We want one double gear that serves in three successive places of a small reduction drive, free to turn on a fixed 2.00 mm steel pin. Put z = 0 at the inner face of its larger teeth.

- Driven by: a pinion of 9 teeth at 9.25 mm between axes, or 11 teeth at 9.75 mm, meshing over z 0 to 3.
- Drives: a wheel of 28 teeth at 9.75 mm, whose teeth start at z 4.3 and end at 7.3, or at 7.9 in the last place.
- All teeth: module 0.5, 20 degrees; pinions are shifted by +0.3, wheels by -0.3.
- Neighbours that take end thrust: plain faces or hubs round the pin, at z -0.6 and 8.2.

In the last place the small teeth carry 16 N, in both directions. The case is closed and greased. Quantity: 600,000 a year.

The centre distances fix the teeth: 37 less 9 gives 28 on the large wheel, and 39 less 28 gives 11 on the small one. They take the shifts that their mates expect. Moulded acetal runs on the steel pin without a bush, in a bore of 2.12 mm.

The large teeth are 3 mm wide. The small ones reach z 7.7 and so engage the last wheel over 3.4 mm. With a form factor of 0.28, 16 N gives about 34 MPa at the root, against a yield near 65. That leaves out the notch: sharp corners at the roots can double the stress there to about 68 MPa, past yield, and the load reverses. So the roots of both sets of teeth have a radius of 0.1 mm; the mates' tips stay at least 0.125 mm off the roots, so it clears them. With it the notch raises the stress about 1.5 times, to 1.5 x 34 = 51 MPa, which is under yield. Acetal that is bent to and fro tires well below yield, so a life test at 16 N in both directions must still show that the teeth last.

Raised hubs, 4.2 mm across, stand at z -0.4 and 8.0. They leave 0.2 mm of end play at each side and keep thrust off the teeth. A ring-shaped hollow 1.4 mm deep thins the web to 1.6 mm, nearer to the other walls, and gives the gate a floor below every running face.

The model, in FreeCAD:

```python
"""Compound gear."""

import math

import FreeCAD as App
import Part
from FreeCAD import Vector

LEAD_IN = 0.3  # chamfer at both mouths of the bore
MODULE = 0.5
SMALL_TEETH = 11
WHEEL_TEETH = 28
SHIFT = 0.3
BACKLASH = 0.08
ROOT_R = 0.1  # radius in the corners between the teeth, against the notch
GEAR_FACE = 3
GEAR_L = 8
THRUST_D = 4.2
THRUST_H = 0.4
NOSE_L = 0.3
WEB = (2.4, 5, 1.4)
PIN_BORE = 2.12


def polar(radius, degrees):
    return Vector(radius * math.cos(math.radians(degrees)), radius * math.sin(math.radians(degrees)), 0)


def turned(profile):
    """The profile (radius, height) revolved about the z axis."""
    points = [Vector(r, 0, h) for r, h in profile]
    face = Part.Face(Part.makePolygon(points + points[:1]))
    return face.revolve(Vector(0, 0, 0), Vector(0, 0, 1), 360)


def teeth(count, shift, height, turn=0.0):
    """An involute spur gear, 20 degrees, with a tooth on +x before it is turned."""
    pitch, angle = MODULE * count / 2, math.radians(20)
    base, root, tip = pitch * math.cos(angle), pitch + MODULE * (shift - 1.25), pitch + MODULE * (shift + (0.85 if shift > 0 else 1))

    def half(r):
        lean = math.acos(min(base / r, 1))
        width = (MODULE * (math.pi / 2 + 2 * shift * math.tan(angle)) - BACKLASH / 2) / (2 * pitch)
        return math.degrees(width + math.tan(angle) - angle - math.tan(lean) + lean)

    edges, middle = [], (base + tip) / 2
    for k in range(count):
        at = turn + 360 * k / count
        rise = [polar(r, at - half(r)) for r in (base, middle, tip)]
        fall = [polar(r, at + half(r)) for r in (tip, middle, base)]
        foot = polar(root, at + half(base))
        edges.append(Part.LineSegment(polar(root, at - half(base)), rise[0]).toShape())
        edges.append(Part.Arc(*rise).toShape())
        edges.append(Part.LineSegment(rise[-1], fall[0]).toShape())
        edges.append(Part.Arc(*fall).toShape())
        edges.append(Part.LineSegment(fall[-1], foot).toShape())
        edges.append(Part.LineSegment(foot, polar(root, at + 360 / count - half(base))).toShape())
    solid = Part.Face(Part.Wire(edges)).extrude(Vector(0, 0, height))

    corners = []
    for e in solid.Edges:
        c = e.CenterOfMass
        if abs(c.z - height / 2) < 0.01 and math.hypot(c.x, c.y) < (root + base) / 2:
            corners.append(e)
    return solid.makeFillet(ROOT_R, corners)


def bore(d, start, end, through=False):
    """A bore along z with a lead-in where it starts, and at its end too if it goes through."""
    r, way = d / 2, math.copysign(LEAD_IN, end - start)
    far = [(r, end - way), (r + LEAD_IN, end)] if through else [(r, end)]
    return turned([(0, start), (r + LEAD_IN, start), (r, start + way), *far, (0, end)])


def web_hollow():
    """The web is thinner than rim and hub; the gate lies on its floor, below all running faces."""
    hub, rim, deep = WEB
    return turned([(hub, 0), (rim, 0), (rim - 0.1, deep), (hub + 0.1, deep)])


r = THRUST_D / 2
wheel = teeth(WHEEL_TEETH, -SHIFT, GEAR_FACE, 180 / WHEEL_TEETH)
pinion = teeth(SMALL_TEETH, SHIFT, GEAR_L - GEAR_FACE - NOSE_L).translated(Vector(0, 0, GEAR_FACE))
hub = turned([(0, -THRUST_H), (r - 0.2, -THRUST_H), (r, 0), (r, GEAR_L - NOSE_L), (r - 0.2, GEAR_L), (0, GEAR_L)])

gear = wheel.multiFuse([pinion, hub]).removeSplitter()
gear = gear.cut(web_hollow())
gear = gear.cut(bore(PIN_BORE, -THRUST_H, GEAR_L, through=True))

result = gear
Part.show(result)
```
